One of two equal plates that make up a swinging jaw; the jaw reaches under a pipe and lifts it.

- Datum: the jaw's pivot; x away from the pipe, z up.
- Pivot: a bush 18.03 mm outside, shared by both plates and pressed in.
- An 8 mm link pin at (-5, 75) pushes outward and up with 0.73 kN per plate.
- Pipe: 60 mm, centre at (-63, -69). The plates must not touch it.
- Between the plates sits an 11 mm thick pad, held by M5 screws at (8, -100) and (-14, -101). It meets the pipe at (-44, -92) and returns 0.57 kN per plate.
- The jaw swings about 17 degrees to open.
- Guarding walls stand 37 mm either side of the jaw's mid-plane.
- 240 a year.

Two thin plates around a pad are easier to make than one forked jaw: each is a laser-cut profile in 8 mm S235, with the bush and pin holes reamed, then plugged during powder coating, as a coat inside would spoil both fits.

The plate is a lever, 75 mm up to the link and about 110 mm down to the toe. Bending peaks at the pivot: 0.73 kN through the link makes 53 N·m. The plate is 34 mm wide there, and beside the 18 mm hole, which sits 1 mm off the middle, 1,180 mm³ remains, so the stress is about 45 MPa. Stiffness and room for the bush decide the width.

Below the pivot the blade stays nearly straight, 20 mm and more clear of the pipe. Its toe then turns in to x = -30 to back the pad, about 15 mm from the pipe. Of the jaw, only the pad touches the held pipe.

The model, in build123d:

```python
"""Pipe jaw, drawn flat: the brief's z is y here, and the thickness runs along z."""

from collections import defaultdict
from math import radians, sin, tan
from build123d import *

JAW_TOP = (-5, 75)
JAW_T = 8
JAW_HUB = 18
PAD_SCREWS = [(8, -100), (-14, -101)]
LINK_PIN_D = 8
CLEARANCE = {3: 3.4, 4: 4.5, 5: 5.5, 6: 6.6, 8: 9, 10: 11, 12: 13.5}
Z = Vector(0, 0, 1)
CUT = Mode.SUBTRACT
LEAD_IN = 0.5
EDGE_BREAK = 0.3  # on milled edges, and on the cut edges of pieces that are too large to tumble
HOLE_TABLE, LEAD_INS = [], []  # diameter, mouth, way and depth of each hole; diameter, mouth and way of each lead-in


def outline(corners):
    """A sketch through corners (u, v) or (u, v, radius)."""
    points, turns = [Vector(c[0], c[1]) for c in corners], []
    for k, corner in enumerate(corners):
        here, radius = points[k], corner[2] if len(corner) > 2 else 0
        back, on = (points[k - 1] - here).normalized(), (points[(k + 1) % len(points)] - here).normalized()
        half = radians(back.get_angle(on)) / 2
        crown = here + (back + on).normalized() * (radius / sin(half) - radius) if radius else None
        turns.append((here + back * (radius / tan(half)), crown, here + on * (radius / tan(half))))
    edges = []
    for (start, crown, end), (following, _, _) in zip(turns, turns[1:] + turns[:1]):
        if crown is not None:
            edges.append(Edge.make_three_point_arc(start, crown, end))
        if (following - end).length > 1e-6:
            edges.append(Edge.make_line(end, following))
    return Face(Wire(edges))


def on(axis, level, points=((0, 0),)):
    """Points of a face square to an axis: (y, z) for X, (x, z) for Y, (x, y) for Z."""
    return [Vector(level, u, v) if axis.X else Vector(u, level, v) if axis.Y else Vector(u, v, level) for u, v in points]


def prism(corners, axis, start, end, mode=Mode.ADD):
    """Extrudes a sketch along X, Y or Z."""
    plane = Plane.YZ if axis.X else Plane.XZ if axis.Y else Plane.XY
    extrude(Pos(axis * start) * (plane * outline(corners)), amount=end - start, dir=axis, mode=mode)


def seats(points, way):
    return [Location(Plane(origin=p, z_dir=way)) for p in points]


def bosses(diameter, points, way, length, mode=Mode.ADD):
    with Locations(*seats(points, way)):
        Cylinder(diameter / 2, length, align=(Align.CENTER, Align.CENTER, Align.MIN), mode=mode)


def holes(diameter, points, way, depth):
    HOLE_TABLE.extend((diameter, Vector(p), way, depth) for p in points)
    bosses(diameter, points, way, depth, CUT)


def reamed(diameter, points, way, depth, mouths=2):
    """Holes that fit, with a lead-in at each mouth."""
    holes(diameter, points, way, depth)
    chamfer_mouths(diameter, points, way, depth, mouths)


def chamfer_mouths(diameter, points, way, depth, mouths=2):
    for along, inward in ((0, way), (depth, -way))[:mouths]:
        rims = [Vector(p) + way * along for p in points]
        LEAD_INS.extend((diameter, p, inward) for p in rims)
        with Locations(*seats(rims, inward)):
            Cone(diameter / 2 + LEAD_IN, diameter / 2 - LEAD_IN, 2 * LEAD_IN, align=(Align.CENTER, Align.CENTER, Align.MIN), mode=CUT)


def break_sheet_edges(part, thickness):
    """Chamfers a sheet's cut outline on both sides."""
    normals = defaultdict(list)
    for face in part.faces():
        for edge in face.outer_wire().edges():
            normals[edge].append(face.normal_at(edge @ 0.5))
    sharp = [edge for edge, sides in normals.items() if sides[0].get_angle(sides[-1]) > 45]
    chamfer([edge for edge in sharp if abs(edge.length - thickness) > 0.001], EDGE_BREAK)


def plate(corners, thickness, *drilled, fits=(), deburred=False):
    """A flat plate on z = 0 with groups of (diameter, points)."""
    with BuildPart() as part:
        prism(corners, Z, 0, thickness)
        for diameter, points in drilled:
            (reamed if diameter in fits else holes)(diameter, on(Z, 0, points), Z, thickness)
        if deburred:
            break_sheet_edges(part, thickness)
    return part.part


x, z = JAW_TOP

result = plate([(x - 11, z + 11, 10), (-16, 0, 40), (-10, -30, 30), (-10, -80, 12), (-30, -100, 4), (-30, -112, 4), (20, -112, 10), (18, 0, 60), (x + 11, z + 11, 10)],
             JAW_T, (JAW_HUB, [(0, 0)]), (LINK_PIN_D, [JAW_TOP]), (CLEARANCE[5], PAD_SCREWS), fits=[JAW_HUB, LINK_PIN_D])
```
